- Carries the rotor of a size 23 stepper motor and turns a valve through a set-screw coupling. Positions run rearward from the mounting face.
- Coupling: 6.35 mm (+0 / -0.013), standing out to -21 mm.
- Two ball bearings, bore 8 mm, 7 mm wide, with front faces at -0.6 and 40.8 mm.
- Two toothed steel cores, 11.5 mm long, pressed on from opposite ends. Their 10 mm bores have a flat 4.45 mm from the axis, which must hold their angle. Inner faces at 24.1 and 26.2 mm.
- Between them a brittle ring magnet, bore 12 mm, 2 mm thick, magnetised along the axis; it may take no pressing force.
- A disc magnet, 6 × 2.5 mm, is glued into the rear end, its front face at 49 mm.
- Loads: 0.99 N m; 75 N across at -13.5 mm; 15 N inward.
- Spray reaches the front end. 20,000 a year.

A magnetic shaft would short the ring magnet through its bore, and plain steel would rust in the spray. Stainless 303 is almost non-magnetic and turns freely from bar.

A collar, 11.8 mm across and 2.1 mm long, stops both cores. The 2 mm magnet lies round it with 0.05 mm of glue on each face, so it feels none of the pressing. The seats are turned to 9.97 mm, so the cores start with little force. Over the last 10 mm before the collar a straight knurl raises them to 10.05 mm and grips. Flats at 4.47 mm, 0.02 mm tight, keep the cores' angle.

The journals are ground to 8.005 mm for a light press. Undercuts at the shoulders let rings and cores seat squarely.

The side load bends the step at the front journal with 75 × 12.1 = 908 N mm, or 36 MPa on 6.345 mm. With 20 MPa of shear from the torque it amounts to 50 MPa, which is low. A 15 mm flat, leaving 5.8 mm, takes the coupling's screw. At the rear a 6.1 mm pocket, 2 mm deep, centres the disc magnet.

CAD program (build123d, mm):

```python
"""Shaft."""

from build123d import *

PILOT_H = 1.6
SHAFT_D = 6.345  # 1/4 inch, +0 / -0.013
SHAFT_OUT = 21
FLAT_ACROSS = 5.8
FLAT_L = 15
STACK_Z0 = 11
LEAD_IN = 0.3
SHEET = 0.5
CORE_SHEETS = 23  # of strip at its nominal thickness
CORE_L = CORE_SHEETS * SHEET
MAGNET_BORE = 12
MAGNET_T = 2
BOND = 0.05  # the glue on each face of the magnet
COLLAR_D, COLLAR_L = MAGNET_BORE - 0.2, MAGNET_T + 2 * BOND  # both cores stop on it, so the magnet takes no pressing force
CORE_Z0 = STACK_Z0 + 1.6  # 0.6 clear of the front bell's spigot; 1.3 is left to the rear one
COLLAR_Z0 = CORE_Z0 + CORE_L
COLLAR_Z1 = COLLAR_Z0 + COLLAR_L
CORE_BORE = 10
CORE_FLAT = 4.45  # from the axis; clocks the cores
SEAT_D = CORE_BORE - 0.03  # as turned; the cores slide on it as far as the knurls
KNURL_D = CORE_BORE + 0.05  # over the crests that a straight knurl raises from the seat; drawn plain
KNURL_L = 10
SEAT_FLAT = CORE_FLAT + 0.02  # tight, so that the cores keep their offset
UNDERCUT_W, UNDERCUT_DEPTH = 0.5, 0.2
BEARING_BORE = 8
BEARING_W = 7
JOURNAL_D = BEARING_BORE + 0.005  # k5
LIP_T = 1
FRONT_BEARING_Z = LIP_T - PILOT_H
JOURNAL_Z0 = FRONT_BEARING_Z - 0.8
REAR_BEARING_Z = 40.8
TARGET_Z = 49
TARGET_POCKET_D = 6.1
TARGET_POCKET_L = 2
STUB_D = 7.9

c, end = LEAD_IN, TARGET_Z + TARGET_POCKET_L
shoulder, journal_end = FRONT_BEARING_Z + BEARING_W, REAR_BEARING_Z + BEARING_W
with BuildPart() as shaft:
    with BuildSketch(Plane.XZ):
        Polygon((0, -SHAFT_OUT), (SHAFT_D / 2 - c, -SHAFT_OUT), (SHAFT_D / 2, c - SHAFT_OUT), (SHAFT_D / 2, JOURNAL_Z0),
                (JOURNAL_D / 2 - c, JOURNAL_Z0), (JOURNAL_D / 2, JOURNAL_Z0 + c), (JOURNAL_D / 2, shoulder),
                (SEAT_D / 2 - c, shoulder), (SEAT_D / 2, shoulder + c), (SEAT_D / 2, COLLAR_Z0 - KNURL_L - c), (KNURL_D / 2, COLLAR_Z0 - KNURL_L),
                (KNURL_D / 2, COLLAR_Z0), (COLLAR_D / 2, COLLAR_Z0), (COLLAR_D / 2, COLLAR_Z1), (KNURL_D / 2, COLLAR_Z1),
                (KNURL_D / 2, COLLAR_Z1 + KNURL_L), (SEAT_D / 2, COLLAR_Z1 + KNURL_L + c), (SEAT_D / 2, REAR_BEARING_Z - c), (SEAT_D / 2 - c, REAR_BEARING_Z),
                (JOURNAL_D / 2, REAR_BEARING_Z), (JOURNAL_D / 2, journal_end), (STUB_D / 2, journal_end + c),
                (STUB_D / 2, end - c), (STUB_D / 2 - c, end), (0, end), align=None)
    revolve(axis=Axis.Z)
    with BuildSketch(Plane.XZ):  # undercuts at the shoulders that bearings and cores stop on
        for d, z in ((JOURNAL_D, shoulder - UNDERCUT_W), (SEAT_D, COLLAR_Z0 - UNDERCUT_W), (SEAT_D, COLLAR_Z1), (JOURNAL_D, REAR_BEARING_Z)):
            with Locations((d / 2 - UNDERCUT_DEPTH, z)):
                Rectangle(2 * UNDERCUT_DEPTH, UNDERCUT_W, align=Align.MIN)
    revolve(axis=Axis.Z, mode=Mode.SUBTRACT)
    with Locations((0, 0, end)):
        Hole(TARGET_POCKET_D / 2, TARGET_POCKET_L)
    with Locations((FLAT_ACROSS - SHAFT_D / 2, 0, -SHAFT_OUT)):  # the flat for a coupling's set screw
        Box(SHAFT_D, SHAFT_D, FLAT_L, align=(Align.MIN, Align.CENTER, Align.MIN), mode=Mode.SUBTRACT)
    for z0, z1 in ((shoulder, COLLAR_Z0), (COLLAR_Z1, REAR_BEARING_Z)):  # the flats that clock the cores
        with Locations((SEAT_FLAT, 0, z0)):
            Box(CORE_BORE, CORE_BORE, z1 - z0, align=(Align.MIN, Align.CENTER, Align.MIN), mode=Mode.SUBTRACT)

result = shaft.part
```
